Along each side of a 25-slot cassette, five identical strips guide 200 x 0.725 mm wafers as they slide past. The strips stand square to the travel. Measured from the cassette's centre plane, facing slot roots must be 100.5 to 101.75 mm out. The pitch is 6.35 mm and the roots are 1.5 to 1.9 mm wide. The guides should hold a wafer close to upright, yet let in one that arrives off centre. Each strip fits between two brackets with inner faces 161 mm apart, 2.5 mm thick, whose 5.15 x 2.15 mm slots are centred 98.75 mm out. With the wafers lying flat, the most loaded strip carries 5.7 N in total. Temperatures reach 400 °C. The cassette is washed after use. 3,000 are needed yearly.

Two needs pull against each other: a close slot to limit lean and a wide one to let the wafer in. I split the 9 mm tooth between them. The first 3 mm from the root widen only from 1.5 to 1.7 mm; from there the slot flares to 4.1 mm, where the tips begin to round at 0.6 mm radius.

The material is 2 mm 316L sheet. It suits the bracket slots, and it lets the laser cut a 1.5 mm throat, which is 0.75 of the thickness; our limit is 0.7. As 1.5 mm is also the narrowest root allowed, the cut may only err wide. Teeth, tabs and shoulders come from one contour, so all strips share the same pitch and datum.

The roots sit 101 mm from the centre plane, leaving the wafer 1 mm a side. Behind them is a 4.5 mm spine. Small shoulders meet the brackets and keep the rest of each end 0.5 mm open for rinsing.

The model, in FreeCAD:

```python
"""Comb."""

from math import radians, tan
import FreeCAD as App
import Part
from FreeCAD import Vector

SHEET = 2.5
TAB = 5
TAB_SHOULDER = 0.75
SLOTS, PITCH = 25, 6.35
ROOT_WIDTH = 1.8
TOOTH, FLANK_ANGLE, TIP_R = 9, 8, 0.6
THROAT = [(0, 1.5), (3, 1.7)]  # the side combs' close throat limits the lean and touches only the rim
FLARE = 2 * tan(radians(FLANK_ANGLE))
MOUTH_SLOT = [(0, ROOT_WIDTH), (TOOTH, ROOT_WIDTH + TOOTH * FLARE)]
GUIDE_SLOT = [*THROAT, MOUTH_SLOT[-1]]
COMB_LENGTH, SPINE = 160, 4.5
RINSE_GAP = 0.5  # open seam between a comb's end and its bracket
GUIDE_SHEET = 2
STRIP_MID = (SPINE - TOOTH) / 2
BRACKET_IN = COMB_LENGTH / 2 + RINSE_GAP
BRACKET_OUT = BRACKET_IN + SHEET


def toothed_strip(slot, tip_r, back, length, thickness):
    """A strip along y with the wafer slots: roots at x = 0, teeth toward -x."""
    tooth = slot[-1][0]
    flank = [(-depth, width / 2) for depth, width in slot]
    outline = [Vector(x, y, 0) for x, y in flank]
    outline += [Vector(x, -y, 0) for x, y in reversed(flank)]
    cutter = Part.Face(Part.makePolygon(outline + outline[:1])).extrude(Vector(0, 0, thickness))
    cutters = [cutter.translated(Vector(0, (i - (SLOTS - 1) / 2) * PITCH, 0)) for i in range(SLOTS)]

    strip = Part.makeBox(tooth + back, length, thickness, Vector(-tooth, -length / 2, 0))
    strip = strip.cut(cutters)
    tips = [
        e for e in strip.Edges
        if abs(e.CenterOfMass.x + tooth) < 1e-4
        and abs(e.CenterOfMass.z - thickness / 2) < 1e-4
        and abs(e.CenterOfMass.y) < length / 2 - 1e-4
    ]
    return strip.Solids[0].makeFillet(tip_r, tips)


slot = GUIDE_SLOT
tip_r = TIP_R
thickness = GUIDE_SHEET

comb = toothed_strip(slot, tip_r, SPINE, COMB_LENGTH, thickness)

shoulder = TAB + 2 * TAB_SHOULDER
tabs = []
for shoulder_y, tab_y in [(COMB_LENGTH / 2, BRACKET_IN), (-BRACKET_IN, -BRACKET_OUT)]:
    tabs.append(Part.makeBox(shoulder, RINSE_GAP, thickness, Vector(STRIP_MID - shoulder / 2, shoulder_y, 0)))
    tabs.append(Part.makeBox(TAB, SHEET, thickness, Vector(STRIP_MID - TAB / 2, tab_y, 0)))

result = comb.multiFuse(tabs).removeSplitter()
Part.show(result)
```
